This is the front half of a two-part piston in a 50 mm air cylinder at up to 10 bar. The pair is 15 mm long; measure from its rear face. The rear half enters with a 35.94 mm spigot that ends at 7.7 mm. Around it lie a ring magnet, 47 x 36 x 3, starting at 2.5 mm, and a split guide band, 50 x 47 x 5, starting near 1.6 mm.

A 50 x 41 x 2.6 seal belongs on this half. With the piston hard against its front stop, an air hole in the bore wall begins at 10.65 mm, and the seal's contact line must stay behind it. A 19.93 mm rod, tapped M10 and narrowed to 18.8 mm at its tip by a lead-in, has its end at 12 mm, sealed by an 11 x 2 O-ring. One M10 screw clamps everything with about 10 kN, and the front face lands on a rubber ring 45 mm across with up to 7 kN. Make 1,500 a year.

The seal, band and rod seats must run true to each other, so they are turned in one chucking from 6061-T6 bar. The rim is 49.5 mm across. That leaves 0.25 mm all round, so only the guide band and the seal touch the bore.

The seal groove is 41 mm across its floor and runs from 7.8 to 10.95 mm. Its middle lies at 9.4 mm, 1.3 mm behind the air hole. The land between groove and band is only 1.1 mm, the price of keeping the seal that far back.

The rod sits 3 mm deep in a 20 mm seat. Below it, a pocket 15.2 mm across and 1.5 mm deep squeezes the O-ring by 25%. The clamp force lands on the ring between this pocket and the rod's lead-in, about 95 mm², at roughly 105 MPa. At the back, a 36 mm recess takes the spigot, and the 47 mm step carries the front 0.9 mm of the band; the magnet and the rear half carry the rest. A 1 mm chamfer leads the front edge into the bore.

The part in CadQuery (millimetres):

```python
"""Piston."""

import cadquery as cq

EDGE = 0.5  # half the front chamfer
SMALL_EDGE = 0.3  # mouths of the seats
M10_CLEAR = 11
SEAT_DEPTH = 3  # of the rod in the piston
ROD_SIZE = 20
PISTON_D = 49.5
PISTON_L = 15
BAND_SEAT_D = 47
BAND_GROOVE_Z = (1.5, 6.7)
MAGNET_GROOVE_Z = (2.5, 5.7)  # between the rear half and this one
SPIGOT_SEAT_D = 36
SPIGOT_END = 7.7
SEAL_GROOVE_D = 41
SEAL_GROOVE_W = 3.15
SEAL_GROOVE_Z = 7.8  # keeps the seal short of the air hole at the front stop
ROD_RING_SEAT_D = 15.2
ROD_RING_SEAT_DEPTH = 1.5


def turned(*points):
    """A solid turned about Z from a half section through (diameter, height) points."""
    section = cq.Workplane("XZ").polyline([(d / 2, z) for d, z in points]).close()
    return section.revolve(360, (0, 0, 0), (0, 1, 0))


def ring(inner_d, outer_d, z, width):
    """A groove or a plain ring, from height z up."""
    return turned((inner_d, z), (outer_d, z), (outer_d, z + width), (inner_d, z + width))


def counterbore(d, depth):
    """A flat-bottomed seat from z = 0 down, with a broken mouth."""
    return turned((0, 0), (d + 2 * SMALL_EDGE, 0), (d, -SMALL_EDGE), (d, -depth), (0, -depth))


back, step = MAGNET_GROOVE_Z[1], BAND_GROOVE_Z[1]
piston = (
    turned((M10_CLEAR, back), (BAND_SEAT_D, back), (BAND_SEAT_D, step), (PISTON_D, step), (PISTON_D, PISTON_L), (M10_CLEAR, PISTON_L))
    .cut(ring(SEAL_GROOVE_D, PISTON_D, SEAL_GROOVE_Z, SEAL_GROOVE_W))
    .faces(">Z")
    .edges(cq.selectors.RadiusNthSelector(-1))
    .chamfer(2 * EDGE)
)

rod_seat = counterbore(ROD_SIZE, SEAT_DEPTH).translate((0, 0, PISTON_L))
rod_ring_seat = (
    cq.Workplane("XY", origin=(0, 0, PISTON_L))
    .circle(ROD_RING_SEAT_D / 2)
    .extrude(-(SEAT_DEPTH + ROD_RING_SEAT_DEPTH))
)
spigot_seat = (
    counterbore(SPIGOT_SEAT_D, SPIGOT_END - back)
    .rotate((0, 0, 0), (1, 0, 0), 180)
    .translate((0, 0, back))
)

result = piston.cut(rod_seat).cut(rod_ring_seat).cut(spigot_seat)
```
